You are designing the front half of a tiny camera housing that tilts in a yoke under a drone. Origin: on the tilt axis, in the camera's middle; x along that axis, y up, z the way the camera looks, in mm. A rear half meets this one at z = 0.

- Tilt: from 20 degrees up to 90 down. The ground is 17 from the axis, and the yoke's arms stand at x = ±10.5.
- Motor shaft at +x: 2.5 in diameter, with a flat on its rear side, ending at x = 6.9.
- Hollow axle at -x: 6 in diameter, but 5.9 where the housing holds it, ending at x = -7.6. Both are pushed in from the sides after the halves are joined, and glued.
- Lens module: 2 g, with a barrel of 8.4 up to z = 3, 7 up to z = 8, then 6.4 up to z = 10.1.
- Its board's front face is at z = -3.8, with holes at (5.6, 4) and (-5.6, -4).
- Two thread-forming screws 1.7 x 6 come from behind, through the rear half and these holes, and end at z = 0.3.
- Cover glass: 13.2 x 7.8 x 0.5, ahead of the lens.
- The motor gives only 1 mN m, so keep it light.
- 50,000 sets a year, dark outside.

With so weak a motor the housing must be light, and it carries only a 2 g lens module. Black ABS with 1.1 mm walls does that, and it glues well to shaft, axle and glass.

The outline is 19.6 x 15.4 mm, which leaves 0.7 mm to each yoke arm. The case reaches z = 11.3, and its front edges slope in by 1.3 mm. So its farthest corner is 13 mm from the tilt axis and passes 4 mm over the ground.

Splitting the case on the tilt axis lets both seats be half-round grooves, open to the parting. They need no side cores, and leave 0.05 mm all round for the adhesive. A block inside the wall backs each seat. Both grooves are plain here, since the shaft's flat lies in the rear half.

Two posts run back past the parting to z = -3.8. The lens board rests on them, and the screws that hold the rear half clamp it too. In front, a pocket 1 mm deep takes the glass below the surface, over a 6.6 mm hole for the barrel.

The model, in CadQuery:

```python
"""Camera front."""

import math
import cadquery as cq

WALL = 1.1
DRAFT = math.tan(math.radians(0.8))
PILOT = 1.3
CAMERA = ((6.9, -7.7, 2.5), (9.8, -4.9, 2.5), (9.8, 4.9, 2.5), (6.9, 7.7, 2.5))
CAMERA_FRONT = 11.3
GLASS_Z = 10.3
GLASS = ((4.6, -3.9, 1.5), (6.6, -2, 1.5), (6.6, 2, 1.5), (4.6, 3.9, 1.5))
SENSOR_Z, CAMERA_SCREWS = -3.8, ((5.6, 4), (-5.6, -4))
POD_SHAFT = 2.5
GLUE = 0.1
AXLE_D = 6


def both(half):
    """The whole of an outline or a pattern from its left half."""
    return [*half, *((-x, *rest) for x, *rest in reversed(half))]


def outline(corners, inset=0.0, z=0.0):
    """A closed wire through corners (x, y, radius), counter-clockwise, moved inward by inset."""
    points, bends, edges = [cq.Vector(x, y, z) for x, y, _ in corners], [], []
    for k, (_, _, r) in enumerate(corners):
        a = (points[k] - points[k - 1]).normalized()
        b = (points[(k + 1) % len(points)] - points[k]).normalized()
        turn = a.getAngle(b)
        inward = cq.Vector(0, 0, 1).cross(a + b).normalized()
        tip = points[k] + inward * (inset / math.cos(turn / 2))
        r -= inset
        reach = r * math.tan(turn / 2)
        bends.append((tip - a * reach, tip + inward * (r / math.cos(turn / 2) - r), tip + b * reach))
    for k, bend in enumerate(bends):
        edges.append(cq.Edge.makeThreePointArc(*bend))
        edges.append(cq.Edge.makeLine(bend[2], bends[(k + 1) % len(bends)][0]))
    return cq.Wire.assembleEdges(edges)


def stack(corners, *levels):
    """The outline lofted through levels (z, inset): a wall with its draft and chamfers."""
    return cq.Workplane(obj=cq.Solid.makeLoft([outline(corners, inset, z) for z, inset in levels], True))


def rib(x0, x1, width, height):
    """A block of this size at its tip, with draft toward its root."""
    grow = 2 * DRAFT * height
    return (
        cq.Workplane("XY", origin=((x0 + x1) / 2, 0, 0))
        .rect(x1 - x0, width)
        .workplane(offset=height)
        .rect(x1 - x0 + grow, width + grow)
        .loft(ruled=True)
    )


def post(x, y, root, tip, d):
    """A round boss or core of diameter d at its tip, with draft toward its root."""
    height = root - tip
    return cq.Solid.makeCone(d / 2, d / 2 + DRAFT * height, height, cq.Vector(x, y, tip))


def pilot(x, y, mouth, end):
    """The cored hole that a thread-forming screw runs into."""
    depth = end - mouth
    return cq.Solid.makeCone((PILOT + 0.01 * depth) / 2, (PILOT - 0.01 * depth) / 2, depth, cq.Vector(x, y, mouth))


def camera_body(under):
    """Half of the camera case from its parting to its front; z is the way it looks, y is up."""
    return stack(
        both(CAMERA),
        (-under, under - DRAFT * under),
        (CAMERA_FRONT - (3 + under * 0.5), under + 0.15),
        (CAMERA_FRONT - under * 1.8, under * 0.85 + 1.3),
    )


side = CAMERA[1][0]
case = camera_body(0).cut(camera_body(WALL))
for hub in (rib(side - 3, side - 0.6, 3.8, CAMERA_FRONT), rib(0.6 - side, 2.2 - side, 7.4, CAMERA_FRONT)):
    case = case.union(hub.intersect(camera_body(WALL / 2)))

# Seats for the tilt motor's shaft and the idle axle, half in each half of the case.
case = case.cut(cq.Workplane("YZ", origin=(side + 1, 0, 0)).circle((POD_SHAFT + GLUE) / 2).extrude(-4.3))
case = case.cut(cq.Workplane("YZ", origin=(-side - 1, 0, 0)).circle(AXLE_D / 2).extrude(4.3))

for x, y in CAMERA_SCREWS:
    case = case.union(post(x, y, CAMERA_FRONT - 1.3, SENSOR_Z, 3.1))
    case = case.cut(pilot(x, y, SENSOR_Z, SENSOR_Z + 5))

case = case.cut(stack(both(GLASS), (GLASS_Z, -0.05), (CAMERA_FRONT + 1, -0.1)))
case = case.cut(cq.Workplane("XY", origin=(0, 0, CAMERA_FRONT - 3)).circle(6.6 / 2).extrude(3))

result = case
```
